A micro servo hangs shaft down through a 3 mm deck, its 2.5 mm ears on top, and this part, under the deck, receives its two 2 x 12 mm tapping screws; 100 are needed a year. Measured from the shaft axis, the screws are at x = -19.2 and 8.6, and the case, 22.8 x 12.2 mm, is centred at x = -5.3. The part also locates a battery box whose end must stay 13.5 mm from the axis and whose top is 3 mm under the deck. A leg pair turns ±20° below, its top face 9.5 mm under the deck; its two nuts, 9 mm either side of the axis and square to x at mid-swing, carry screw tips up to 4.5 mm under the deck. Stall torque is 0.15 N m.

The screws have 12 - 2.5 - 3 = 6.5 mm left below the deck, so the part needs two bosses 7 mm deep with 1.6 mm pilots. That depth still leaves 2.5 mm above the legs. At stall each screw sees 0.15/0.0278 = 5.4 N sideways.

A ring 2 mm thick round the case joins the bosses, so one piece serves both screws and no loose nut has to be held. The ring stays 2.5 mm above the passing screw tips.

The boss on the box side runs on to x = 13.5 and widens there to 18 mm, which makes the stop; it meets the box's end over about 3 mm of height. Its flanks taper in toward the shaft, which leaves 3.6 mm beside the nuts at full swing.

Two heights on a flat base suit printing in PLA, with the deck face on the bed and no supports.

The part in build123d (millimetres):

```python
"""Servo plate. Goes round a swing servo under the deck, so that the deck is clamped between it and the servo's ears.
Drawn upside down: z = 0 is the face against the deck, and z points down from there."""

from build123d import *

LEAD_IN = 0.4  # chamfer on the stop's edge and round the window
PILOT, PILOT_RIM = 1.6, 3  # for 2 mm tapping screws in plastic; from its centre to the end of a boss
SERVO_L, SERVO_W = 22.8, 12.2
SERVO_AXIS = 6.1  # from the lead's end of the case
SERVO_MID = SERVO_AXIS - SERVO_L / 2
EAR_PITCH = 27.8
EAR_HOLES = (SERVO_MID - EAR_PITCH / 2, SERVO_MID + EAR_PITCH / 2)
SERVO_FIT = 0.4  # window over the case
PLATE_W, PLATE_T, PLATE_BOSS_H, BOX_STOP = 18, 2, 7, 13.5


def anticlockwise(points):
    area = sum(a[0] * b[1] - a[1] * b[0] for a, b in zip(points, points[1:] + points[:1]))
    return points if area > 0 else points[::-1]


def both_sides(half):
    """An outline from its half on the +y side."""
    return anticlockwise(half + [(x, -y) for x, y in half[::-1] if y])


tail, window = EAR_HOLES[0] - PILOT_RIM, (SERVO_L + SERVO_FIT, SERVO_W + SERVO_FIT)
side = PLATE_W / 2
with BuildPart() as plate:
    with BuildSketch():
        Polygon(*both_sides([(tail, PILOT_RIM), (tail + PILOT_RIM, side), (BOX_STOP, side)]), align=None)
    extrude(amount=PLATE_T)
    with BuildSketch():
        Polygon(*both_sides([(tail, PILOT_RIM), (SERVO_AXIS, PILOT_RIM), (BOX_STOP - PLATE_T, side), (BOX_STOP, side)]), align=None)
    extrude(amount=PLATE_BOSS_H)
    chamfer(plate.edges().group_by(Axis.Z)[-1].sort_by(Axis.X)[-1], LEAD_IN)
    with BuildSketch():
        with Locations((SERVO_MID, 0)):
            Rectangle(*window)  # the 9 g servo's case
    extrude(amount=PLATE_BOSS_H, mode=Mode.SUBTRACT)
    chamfer(plate.faces().sort_by(Axis.Z)[0].inner_wires()[0].edges(), LEAD_IN)
    with Locations(*[(x, 0, PLATE_BOSS_H) for x in EAR_HOLES]):
        Hole(PILOT / 2)

result = plate.part
```
